- One of twelve coils of a 24 V brushless motor; four in series form a phase, and three phases meet in a star.
- Datum: motor axis and front face of the steel stack; the tooth points outward.
- Tooth: 4.6 wide, 75 long, free from radius 17.2 to 25.3, lined with 0.25 film. Rounded plastic saddles at both ends rise 3 mm above the steel.
- The next tooth, 30° on, carries the same coil in the shared slot, and a winding needle must pass between. The slot opens to the bore through a mouth 2 wide.
- Rear board: holes of 1.5, one 18.3 from the axis along the tooth and 3.2 to one side of its middle (counter-clockwise, seen from the rear), one 23.9 along and 3.2 to the other. The board's far side is 82.6 from the datum.
- Needed: 0.4 N m at 6.8 A and 3000 rpm. Each turn per coil adds about 4.7 V and 0.015 N m/A.
- 120,000 a year.

Voltage and torque leave one answer for the number of turns. Three give 0.045 x 6.8 = 0.31 N m, too little. Five give 23.5 V at full speed, which leaves almost nothing of the 24 V to drive current. Four give 19 V and 0.41 N m.

So few turns would allow thick wire: at 1.2 mm the current density would be 6.8 / 1.13 = 6 A/mm². But the needle for that wire is about 2.4 across: 1.3 over the enamel, 0.3 of play and two walls of 0.4. It passes neither the slot's mouth of 2 nor the 2 mm or so that such coils leave between them, and 120,000 coils a year would have to be laid in by hand. So each turn is two wires of 0.63 in parallel. They are one length: the needle winds four turns outward, folds the wire at the outer end and winds four back beside them, the other way round the tooth. From the fold to the cut ends, the current runs the same way in both. The needle is then 0.69 + 0.3 + 0.8 = 1.8 across and passes the mouth with 0.1 on each side.

The price is copper. The two wires have 0.62 mm² together and carry 6.8 / 0.62 = 11 A/mm², which is high. Each is 0.69 m long, and the coil has about 19 mΩ. The eight coils of two phases in series make 8 x 0.019 x 6.8² = 7 W cold and about 10 W at 120 °C, against 4 and 6 W with 1.2 wire. A coil's 1.2 W crosses 0.35 mm of film and varnish on about 800 mm², at 0.15 W/m K: 1.2 x 0.00035 / (0.15 x 0.0008) = 3.5 K above the steel. The hot copper takes 1.4 V of the 5 V that four turns leave.

The turns lie in a single layer, 1.6 apart, and climb outward by half a pitch on each side of the tooth. The two wires of a turn lie side by side along the tooth, 0.7 apart. Their centres run 3.0 from the tooth's middle, which leaves 0.1 between enamel and liner for the varnish. About 3 mm stays open to the neighbouring coil at the narrow end, enough for the needle of 1.8.

Both ends leave at the rear, on opposite sides of the tooth. The two wires of an end share a hole of 1.5; side by side they measure 1.4 over the enamel. They run 0.2 nearer the tooth than the hole's middle, and are eased outward as the board goes on. For soldering, the two cut ends stand 1 mm proud of the board, and the fold 1.7.

The part in CadQuery (millimetres):

```python
"""Stator coil."""

import cadquery as cq

STACK_L = 75
WIRE_D, TURNS, TURN_PITCH, COIL_FROM, COIL_HALF, COIL_OVERHANG, COIL_TAIL = 0.63, 4, 1.6, 18.3, 3.0, 0.75, 8.6
WIRE_PITCH = 0.7  # two wires in parallel, thin enough for a needle that passes the slot's mouth


def coil_legs():
    """The straight runs of one coil, in the order in which they are wound; z = 0 is the stack's front."""
    front, rear, legs = -COIL_OVERHANG, STACK_L + COIL_OVERHANG, []
    for k in range(2 * TURNS):
        u, v = COIL_FROM + k * TURN_PITCH / 2, COIL_HALF * (-1) ** k
        ends = [cq.Vector(u, v, STACK_L + COIL_TAIL if k in (0, 2 * TURNS - 1) else rear), cq.Vector(u, v, front)]
        legs.append(ends[::(-1) ** k])
    return legs


# one length of wire: out along the first four turns, folded at the outer end, and back beside them
aside = cq.Vector(WIRE_PITCH / 2, 0, 0)
legs = [(start - aside, end - aside) for start, end in coil_legs()]
legs += [(end + aside, start + aside) for start, end in coil_legs()[::-1]]

edges = [cq.Edge.makeLine(*legs[0])]
for (start, end), (onward, far) in zip(legs, legs[1:]):
    edges.append(cq.Edge.makeTangentArc(end, end - start, onward))
    edges.append(cq.Edge.makeLine(onward, far))
path = cq.Wire.assembleEdges(edges)

result = (
    cq.Workplane("XY", origin=legs[0][0].toTuple())
    .circle(WIRE_D / 2)
    .sweep(path, transition="transformed")
)
```
